We need the upper shell of a 1.1 m unmanned boat, 150 a year, for sun and spray. Datum: centreline, ground level, 12 mm ahead of the stem; x aft, z up, in mm.

It bonds to the hull's flange at z 182, 14 wide and 546 across, over four 3 mm pins. A fender, a U profile for 5 to 7 mm, grips both flanges. The shell carries:

- hatch lid 400 x 250 at (625, 0, 330), 1.5° down aft, six M6 studs; a tray 180 wide must pass
- camera, 124 across, at (339, 0, 317), 3° down forward, four M4 on a 101 circle
- positioning aerials, 89 across, at (126, 0, 311) and (989, 0, 294.5)
- rod aerials at (871, 0, 318) and (980, ±195, 291)
- side handles at (625, ±199.5, 293), leaning 21°, 185 N each
- bow and stern handles at z 235 and 245, 230 N
- lamps at (948, ±251, 234), radar at (49, 0, 272)
- switches, charging socket and vent on the transom, z 232
- a bleed hose's M12 fitting on the transom, at y -108, z 212

Nearly everything on this list wants its own flat seat, on a shell over a metre long. At 150 a year that points to vacuum forming. I use ASA, which stands the sun, with a mean wall of 3 mm. A hollow tool shapes the outer face, where the fittings seal.

The shell must leave that tool, so its walls lean from the vertical: the transom by 7°, the radar's upright face by 5°, the sides above their knuckle by about 16° aft and 24° forward, and by 3° below it. The edges at bow and stern are R6. Each side handle sits in a scoop with a flat back wall at the given 21° and a floor that drains outward.

The hatchway is routed to 352 x 192 mm. That passes the 180 mm tray and leaves at least 24 mm of rim under the lid. The pin holes are 4 mm on 3 mm pins, because a formed flange won't repeat more closely. The handle loads need plates or washers inside, to spread them over the thin wall.

The part in FreeCAD (millimetres):

```python
"""Deck."""

import math
import FreeCAD as App
import Part
from FreeCAD import Vector

SIDES = (-1, 1)  # port, starboard
CLEAR = {2: 2.4, 3: 3.4, 4: 4.5, 5: 5.5, 6: 6.6, 8: 8.5, 12: 12.5, 16: 16.5, 22: 22.5}
WALL, JOINT_Z, FLANGE, EDGE_R, ROOT_R = 3, 182, 14, 6, 6
HALF_BEAM, BEAM_X, SIDE_R = 259, 590, 1220
BOW_X, BOW_R, TRANSOM_X = 234, 222, 1070
KNUCKLE_Z = 211
KNUCKLE_IN = 1.5
CHEEK = (243, 262)
DECK_RAKE = 7
DECK_BOW = [(165, 340), (220.5, KNUCKLE_Z), (223, 160)]  # radius, height
STATIONS = [*range(0, 200, 15), 215, *range(240, 480, 30), *range(480, 1081, 40)]
DECK_LINES = [  # x, then half-breadth and height of cheek, shoulder, foot and top of the step, crown
    (0, (92, 241), (72, 263), (61, 265), (52, 271), (0, 273)),
    (84, (129, 250), (104, 280), (93, 283), (84, 290), (0, 293)),
    (200, (173, 256), (145, 297), (122, 299), (110, 307), (0, 311)),
    (330, (208, 260), (177, 310), (148, 313), (132, 321), (0, 325)),
    (480, (229, 262), (192, 316), (166, 320), (148, 328), (0, 329)),
    (640, (242, 262), (199, 315), (174, 318), (149, 326), (0, 327)),
    (800, CHEEK, (207, 305), (174, 308), (140, 319), (0, 320)),
    (940, (243.6, 260), (213, 289), (170, 292), (135, 304), (0, 306)),
    (1085, (248.4, 243), (209, 264), (168, 269), (133, 280), (0, 282))]
DECK_BLENDS = (3, 10, 4, 4, 4, 40)
DOWEL, DOWEL_OUT, DOWEL_PLAY = (3, 6), 9.5, 1  # pins under the fender keep the deck in place on its wet glue
SCOOP_AT, SCOOP_LEAN, SCOOP_YAW = (625, 199.5, 293), 21, 2
SCOOP_FLOOR, SCOOP_FLOOR_R, SCOOP_DRAIN, SCOOP_BLEND = (586, 220, 265), 2750, 10, 6
HANDLE_BOLTS = [(-61, 0), (61, 0)]
BOW_HANDLE_Z, BOW_FOOT_YAW = 235, 18
STERN_HANDLE_Z = 245
FORE_RECESS, FORE_RECESS_R, FORE_RECESS_SLOPE = [(-115, 40), (72, 118)], (34, 8), 22
AFT_RECESS, AFT_RECESS_R, AFT_RECESS_SLOPE, AFT_RECESS_Z = [(928, 58), (1060, 116)], (12, 8), 35, 293
GNSS_AT = [(126, 0, 311), (989, 0, 294.5)]
GNSS_D = 89
GNSS_BOLT_R = 36
GNSS_HOLE = 16
ROD_AT = [(980, -195, 291), (871, 0, 318), (980, 195, 291)]
ROD_PAD_D = 37
N_HOLES = 18.2
N_HOLE = 13
LAMP_X = 948
LAMP_Z = 234
LAMP_BOLTS = [(-37, 0), (37, 0)]
LEAD_HOLE = 6
NOTCH_AT, NOTCH_LEAN, NOTCH_SLOPE = (48, 257), 5, 30
RADAR_UP = 15
RADAR_BOLTS = [(-16, 0), (16, 0)]
TRANSOM_FITTINGS = (-190, -130, 140, 200)
FITTING_Z = 232
HATCH, SEAT_SLOPE = App.Placement(Vector(625, 0, 330), App.Rotation(Vector(0, 1, 0), 1.5)), 23
LID = (400, 250, 14)
LID_LOBE_R = 13
HATCH_OPENING = (352, 192, 38)
KNOBS = [(x, s * y) for s in SIDES for x, y in ((-173, 105), (0, 126), (173, 105))]
CAMERA = App.Placement(Vector(339, 0, 317), App.Rotation(Vector(0, 1, 0), -3))
CAMERA_D = 124
CAMERA_BOLT_R = 50.5
CAMERA_WAY = 32
WELL_X = 625
HOSE_OUTLET = (-108, 212)
HERE = [(0, 0)]
FLIP = App.Placement(Vector(0, 0, 0), App.Rotation(Vector(1, 0, 0), 180))
UPRIGHT = App.Placement(Vector(0, 0, 0), App.Rotation(Vector(1, 0, 0), 90))  # stands a drawing up in the xz plane


def tan(degrees):
    return math.tan(math.radians(degrees))


def circle_of(radius, count, start=0):
    return [(radius * math.cos(a), radius * math.sin(a)) for a in (math.radians(start + 360 * k / count) for k in range(count))]


def pos(x, y, z):
    return App.Placement(Vector(x, y, z), App.Rotation())


def placed(shape, place):
    return shape.transformed(place.toMatrix())


def at(places, points=HERE, z=0):
    """The points, at height z, of each of the places."""
    return [p * pos(x, y, z) for p in (places if isinstance(places, list) else [places]) for x, y in points]


def facing(origin, heading, lean):
    """A place on a wall: z points out of it, toward heading and raised by lean; y points up the wall."""
    return App.Placement(Vector(*origin), App.Rotation(Vector(0, 0, 1), heading + 90) * App.Rotation(Vector(1, 0, 0), 90 - lean))


def on_transom(y, z):
    return facing((TRANSOM_X - (z - JOINT_Z) * tan(DECK_RAKE), y, z), 0, DECK_RAKE)


SIDE_LEAN = math.degrees(math.atan2(HALF_BEAM - KNUCKLE_IN - CHEEK[0], CHEEK[1] - KNUCKLE_Z))
BOW_LEAN = math.degrees(math.atan2(DECK_BOW[1][0] - DECK_BOW[0][0], DECK_BOW[0][1] - KNUCKLE_Z))
SCOOPS = [facing((SCOOP_AT[0], s * SCOOP_AT[1], SCOOP_AT[2]), s * (90 + SCOOP_YAW), SCOOP_LEAN) for s in SIDES]
HANDLE_SEATS = [*SCOOPS, on_transom(0, STERN_HANDLE_Z)]
BOW_FEET = [App.Placement(Vector(BOW_X, 0, 0), App.Rotation(Vector(0, 0, 1), -s * BOW_FOOT_YAW))
            * facing((-DECK_BOW[1][0] + (BOW_HANDLE_Z - KNUCKLE_Z) * tan(BOW_LEAN), 0, 0), 180, BOW_LEAN) for s in SIDES]
BOW_HANDLE = pos(0, 0, BOW_HANDLE_Z)
BOW_SEATS = [BOW_HANDLE * p for p in BOW_FEET]
LAMPS = [facing((LAMP_X, s * (HALF_BEAM - KNUCKLE_IN - (LAMP_Z - KNUCKLE_Z) * tan(SIDE_LEAN)), LAMP_Z), s * 90, SIDE_LEAN) for s in SIDES]
RADAR_SEAT = facing((NOTCH_AT[0], 0, NOTCH_AT[1]), 180, NOTCH_LEAN) * pos(0, RADAR_UP, 0)
CHARGE_SOCKET, STOP_SWITCH, MAIN_SWITCH, VENT = (on_transom(y, FITTING_Z) for y in TRANSOM_FITTINGS)
DOWELS = at(App.Placement(), [(BOW_X - BOW_R - DOWEL_OUT, 0), (TRANSOM_X + DOWEL_OUT, 0), *((WELL_X, s * (HALF_BEAM + DOWEL_OUT)) for s in SIDES)], JOINT_Z)
GNSS, GNSS_BOLTS = [pos(*p) for p in GNSS_AT], circle_of(GNSS_BOLT_R, 4, 45)
RODS, N_BOLTS = [pos(*p) for p in ROD_AT], [(a * N_HOLES / 2, b * N_HOLES / 2) for a in SIDES for b in SIDES]
CAMERA_BOLTS = circle_of(CAMERA_BOLT_R, 4, 45)
BLEED_OUT = on_transom(*HOSE_OUTLET)


def outline(corners, radii, out=0):
    """A closed wire round those corners, given counter-clockwise, each with its radius; then moved outward."""
    p = [Vector(*c) for c in corners]
    runs = [(b - a).normalize() for a, b in zip(p, p[1:] + p[:1])]
    normals = [Vector(u.y, -u.x, 0) for u in runs]
    rounds = []
    for v, a, b, r in zip(p, normals[-1:] + normals[:-1], normals, radii):
        centre = v - (a + b) * (r / (1 + a.dot(b)))
        size = r + out
        rounds.append([centre + d * size for d in (a, (a + b).normalize(), b)] if size else [centre])
    edges = []
    for here, after in zip(rounds, rounds[1:] + rounds[:1]):
        if len(here) > 1:
            edges.append(Part.Arc(*here).toShape())
        edges.append(Part.makeLine(here[-1], after[0]))
    return Part.Wire(edges)


def beyond(place):
    """All the room on the z side of the place."""
    return placed(Part.makeBox(4000, 4000, 2000, Vector(-2000, -2000, 0)), place)


def half_beam(x):
    return HALF_BEAM - SIDE_R + math.sqrt(SIDE_R ** 2 - min(x - BEAM_X, 0) ** 2)


def faired(table, x):
    """Where each line of the table passes the station x, on a smooth curve through its rows."""
    xs = [row[0] for row in table]
    k = min(sum(a <= x for a in xs) - 1, len(xs) - 2)
    h = xs[k + 1] - xs[k]
    t, out = (x - xs[k]) / h, []
    for line in list(zip(*table))[1:]:
        p = [Vector(a, *b) for a, b in zip(xs, line)]
        steps = [b - a for a, b in zip(p, p[1:])]
        pairs = list(zip(steps[:1] + steps, steps + steps[-1:]))[k:k + 2]
        m0, m1 = (Vector(*[(u / a.x * b.x + v / b.x * a.x) / (a.x + b.x) if u and v else 0 for u, v in zip(a, b)]) * h for a, b in pairs)
        out.append(p[k] * ((1 + 2 * t) * (1 - t) ** 2) + m0 * (t * (1 - t) ** 2) + p[k + 1] * (t * t * (3 - 2 * t)) + m1 * (t * t * (t - 1)))
    return out


def blended(half, blends):
    """A whole frame from its starboard half, with the start and end of the blend beside each corner."""
    corners = half + [Vector(p.x, -p.y, p.z) for p in half[::-1] if p.y > 0]
    blends = blends + blends[len(corners) - len(blends) - 3::-1]
    inner = [q for a, v, b, s in zip(corners, corners[1:], corners[2:], blends) for q in (v + (a - v).normalize() * s, v, v + (b - v).normalize() * s)]
    return [corners[0], *inner, corners[-1]]


def deck_frame(x):
    return blended([Vector(x, half_beam(x) + 0.5, JOINT_Z - 10), Vector(x, half_beam(x) - KNUCKLE_IN, KNUCKLE_Z), *faired(DECK_LINES, x)], DECK_BLENDS)


def frame_points(x, inset):
    """The frame at x, moved in by inset square to the skin."""
    here, out = deck_frame(x), []
    for k, (p, q) in enumerate(zip(here, deck_frame(x + 0.1))):
        run = (q - p) * 10
        a, b = (run.cross(here[j] - here[j - 1]).normalize() for j in (max(k, 1), min(k + 1, len(here) - 1)))
        shift = (a + b) * (inset / (1 + a.dot(b)))
        moved = p + shift - run * shift.x
        out.append(Vector(x, moved.y, moved.z))
    return out


def station(x, inset):
    p = frame_points(x, inset)
    edges = []
    for k in range(0, len(p) - 2, 3):
        curve = Part.BezierCurve()
        curve.setPoles(p[k + 1:k + 4])
        edges += [Part.makeLine(p[k], p[k + 1]), curve.toShape()]
    return Part.Wire([*edges, Part.makeLine(p[-2], p[-1]), Part.makeLine(p[-1], p[0])])


def bow_cone(profile, inset=0):
    corners = [*profile[::-1], (-inset, profile[0][1]), (-inset, profile[-1][1])]
    half = placed(Part.Face(outline(corners, [inset] * len(corners), -inset)), UPRIGHT)
    return half.revolve(Vector(0, 0, 0), Vector(0, 0, 1), 360).translated(Vector(BOW_X, 0, 0))


def rim_of(faces):
    """The edges round those faces, but for the one past the joint."""
    edges = [e for f in faces for e in f.Edges]
    return [e for e in edges if sum(e.isSame(k) for k in edges) == 1 and not (e.Length > 200 and abs(e.CenterOfMass.z - JOINT_Z) < 12)]


def plan(out):
    """The outline of the boat at the joint, so far outside the skin."""
    side, bow, edge = SIDE_R + out, BOW_R + out, EDGE_R + out
    beam, aft = HALF_BEAM + out, TRANSOM_X + out
    bow_at, side_at = Vector(BOW_X, 0, 0), Vector(BEAM_X, HALF_BEAM - SIDE_R, 0)
    centre = side_at - bow_at
    # centre of the round between bow and side
    turn = math.acos(((bow - edge) ** 2 + centre.Length ** 2 - (side - edge) ** 2) / (2 * (bow - edge) * centre.Length))
    angle = math.atan2(centre.y, centre.x) - turn
    round_at = bow_at + Vector(math.cos(angle), math.sin(angle), 0) * (bow - edge)

    start = bow_at + (round_at - bow_at).normalize() * bow
    end = side_at + (round_at - side_at).normalize() * side
    widest = Vector(BEAM_X, beam, 0)
    quarter, stern = Vector(aft - edge, beam, 0), Vector(aft, beam - edge, 0)
    bulge = edge * math.sqrt(0.5)
    half = [
        (start, round_at + (start + end - round_at * 2).normalize() * edge, end),
        (end, side_at + (end + widest - side_at * 2).normalize() * side, widest),
        (widest, quarter),
        (quarter, Vector(aft - edge + bulge, beam - edge + bulge, 0), stern)]
    other = [tuple(Vector(p.x, -p.y, 0) for p in points[::-1]) for points in half[::-1]]
    whole = [*half, (stern, other[0][0]), *other, (other[-1][-1], Vector(BOW_X - bow, 0, 0), start)]
    return Part.Face(Part.Wire([Part.Arc(*p).toShape() if len(p) == 3 else Part.makeLine(*p) for p in whole]))


def slab(face, z0, z1):
    return face.translated(Vector(0, 0, z0)).extrude(Vector(0, 0, z1 - z0))


def round_pad(place, d, depth, slope, inset, edge=0):
    """A flat seat on flanks of that slope."""
    r = d / 2 - inset * tan(slope / 2)
    pad = Part.makeCone(r + depth / tan(slope), r, depth, Vector(0, 0, -inset - depth))
    if edge:
        rim = [e for e in pad.Edges if isinstance(e.Curve, Part.Circle) and abs(e.CenterOfMass.z + inset) < 0.01]
        pad = pad.makeFillet(convex(edge, inset), rim)
    return placed(pad, place)


def convex(radius, inset):
    """The radius of an outside edge on the inner skin, a little larger than an even wall would give. In the hollow tool the sheet thins there, which isn't drawn."""
    return radius - 0.8 * inset


def blend(before, tool, after, radius):
    """Rounds the edges along which the body before and the tool met."""
    if not radius:
        return after
    old = Part.makeCompound([e for s in (before, tool) for e in s.Edges if not e.Degenerated])
    box = tool.BoundBox
    box.enlarge(0.1)
    seams = []
    for e in after.Edges:
        if e.Degenerated:
            continue
        points = e.discretize(5)[1:-1]
        if box.isInside(points[1]) and any(Part.Vertex(p).distToShape(old)[0] > 0.001 for p in points):
            seams.append(e)
    return after.makeFillet(radius, seams)


def sloped(place, half, radii, rise, slope, inset, edge=0):
    """A four-cornered seat (rise < 0) or recess (rise > 0) with round corners and sloping flanks."""
    corners = [*((x, -y) for x, y in half), *half[::-1]]
    grow = math.copysign(inset * tan(slope / 2), rise)
    rims = [outline(corners, [*radii, *radii[::-1]], out).translated(Vector(0, 0, z - inset))
            for z, out in ((0, grow), (rise, grow + abs(rise) / tan(slope)))]
    body = Part.makeLoft(rims, True, True)
    if edge:
        floor = min(body.Faces, key=lambda f: f.CenterOfMass.z)
        body = body.makeFillet(edge + inset, floor.Edges)
    return placed(body, place)


def scoop(inset):
    """The hollow for the starboard handle: a flat back wall over a curved floor that drains outward."""
    hollow = Part.makeCylinder(SCOOP_FLOOR_R + inset, 200, Vector(0, SCOOP_FLOOR_R, -100))
    hollow = hollow.common(Part.makeBox(760, 200, 200, Vector(-350, -100, -100)))
    hollow = placed(hollow, App.Placement(Vector(*SCOOP_FLOOR), App.Rotation(Vector(1, 0, 0), 90 - SCOOP_DRAIN)))
    wall = SCOOPS[1] * pos(0, 0, -inset)
    hollow = hollow.common(beyond(wall))
    back = min(hollow.Faces, key=lambda f: wall.inverse().multVec(f.CenterOfMass).z)
    return hollow.makeFillet(SCOOP_BLEND + inset, [min(back.Edges, key=lambda e: e.CenterOfMass.z)])


def deck_skin(inset):
    """The loft through the frames, ended by the round bow and the raked transom."""
    ends = bow_cone(DECK_BOW, inset).fuse(Part.makeBox(1000, 700, 420, Vector(130, -350, -30)))
    ends = ends.cut(beyond(facing((TRANSOM_X, 0, JOINT_Z), 0, DECK_RAKE) * pos(0, 0, -inset)))
    body = Part.makeLoft([station(x, inset) for x in STATIONS], True, False, False, 8).common(ends)
    transom = max((f for f in body.Faces if isinstance(f.Surface, Part.Plane)), key=lambda f: f.CenterOfMass.x)
    body = body.makeFillet(convex(EDGE_R, inset), rim_of([transom]))
    bow = [f for f in body.Faces if isinstance(f.Surface, Part.Cone)]
    body = body.makeFillet(convex(EDGE_R, inset), rim_of(bow))
    return body.common(beyond(pos(0, 0, JOINT_Z + 0.5 - inset)))


def bow_notch(inset):
    """The upright face for the radar."""
    x, z = NOTCH_AT
    corners = [(x, z), (x + 45 * tan(NOTCH_LEAN), z + 45), (0, z + 45), (0, z - x * tan(NOTCH_SLOPE))]
    return placed(slab(Part.Face(outline(corners, (6, 0, 0, 0), inset)), -90, 90), UPRIGHT)


def hatch_seat(inset):
    """The flat for the lid; toward the camera it falls more steeply."""
    seat = sloped(HATCH, [(s * (LID[0] / 2 + 2), LID[1] / 2 + 2) for s in SIDES], (44, 44), -18, SEAT_SLOPE, inset)
    seat = seat.cut(sloped(CAMERA * pos(0, 0, -0.2), [(0, 200), (CAMERA_D / 2 + 3, 200)], (12, 12), 24, 32, inset, 14))
    lobes = [round_pad(place, 2 * LID_LOBE_R, 12, SEAT_SLOPE + 2, inset) for place in at(HATCH, KNOBS[1::3])]
    return seat.multiFuse(lobes).removeSplitter()


def deck_body(inset):
    """The solid form of the deck, or with inset the room under it."""
    body = deck_skin(inset)
    starboard = scoop(inset)
    for hollow in (starboard, starboard.mirror(Vector(0, 0, 0), Vector(0, 1, 0)), bow_notch(inset)):
        body = blend(body, hollow, body.cut(hollow), 0.7 * inset)
    body = body.cut(sloped(CAMERA, FORE_RECESS, FORE_RECESS_R, 14, FORE_RECESS_SLOPE, inset))
    body = body.fuse(round_pad(RODS[1], ROD_PAD_D, 14, 24, inset))
    body = body.cut(sloped(pos(0, 0, AFT_RECESS_Z), AFT_RECESS, AFT_RECESS_R, 28, AFT_RECESS_SLOPE, inset, 14))
    body = body.fuse(hatch_seat(inset))
    pad = round_pad(GNSS[0], GNSS_D + 2, 26, 80, inset, 6)
    body = blend(body, pad, body.fuse(pad), 5 + inset)
    body = body.fuse(round_pad(GNSS[1], GNSS_D, 8, 24, inset))
    for place in RODS[::2]:
        pad = round_pad(place, ROD_PAD_D, 26, 54, inset)
        body = blend(body, pad, body.fuse(pad), 6 + inset)
    return body


def flanged(inset):
    """The solid form with its flange above the joint, rounded at the root."""
    z = JOINT_Z + WALL - inset
    form = deck_body(inset).fuse(slab(plan(FLANGE), z - WALL, z))
    land = [f for f in form.Faces if all(abs(v.Z - z) < 0.01 for v in f.Vertexes)][0]
    root = [w for w in land.Wires if not w.isSame(land.OuterWire)][0]
    return form.makeFillet(convex(ROOT_R, -inset), root.Edges)


def shell_of():
    """The wall of the deck: its outer and its inner skin, which meet at the edge of the flange."""
    outside = [f for f in flanged(0).Faces if max(v.Z - JOINT_Z for v in f.Vertexes) > 0.01]
    inside = [f for f in flanged(WALL).Faces if min(v.Z - JOINT_Z for v in f.Vertexes) > -0.01]
    wall = Part.makeCompound(outside + inside)
    wall.sewShape()
    return Part.makeSolid(wall.Shells[0])


def pierce(shape, holes):
    return shape.cut([placed(Part.makeCylinder(d / 2, WALL + 2, Vector(0, 0, -WALL - 1)), p) for places, d in holes for p in places])


DECK_HOLES = [
    (at(GNSS, GNSS_BOLTS) + at(RODS, N_BOLTS) + at(LAMPS, LAMP_BOLTS) + at(RADAR_SEAT, RADAR_BOLTS), CLEAR[3]),
    (at(CAMERA, CAMERA_BOLTS), CLEAR[4]), ([*LAMPS, RADAR_SEAT], LEAD_HOLE),
    (at(HATCH, KNOBS) + at(HANDLE_SEATS, HANDLE_BOLTS) + BOW_SEATS, CLEAR[6]),
    ([VENT, BLEED_OUT], CLEAR[12]), (RODS, N_HOLE), (GNSS, GNSS_HOLE), ([STOP_SWITCH, CHARGE_SOCKET], CLEAR[16]), ([MAIN_SWITCH], CLEAR[22]),
    ([p * FLIP for p in DOWELS], DOWEL[0] + DOWEL_PLAY)]


def deck_openings(z0, z1):
    """Hatchway and the way for the camera's lead, seen from above."""
    length, width, r = HATCH_OPENING
    corners = [(HATCH.Base.x + a * length / 2, b * width / 2) for a, b in ((-1, -1), (1, -1), (1, 1), (-1, 1))]
    hatchway = slab(Part.Face(outline(corners, [r] * 4)), z0, z1)
    return [hatchway, Part.makeCylinder(CAMERA_WAY / 2, z1 - z0, Vector(CAMERA.Base.x, 0, z0))]


deck = shell_of()
deck = deck.cut(deck_openings(305, 345))
deck = pierce(deck, DECK_HOLES)

result = deck
Part.show(result)
```
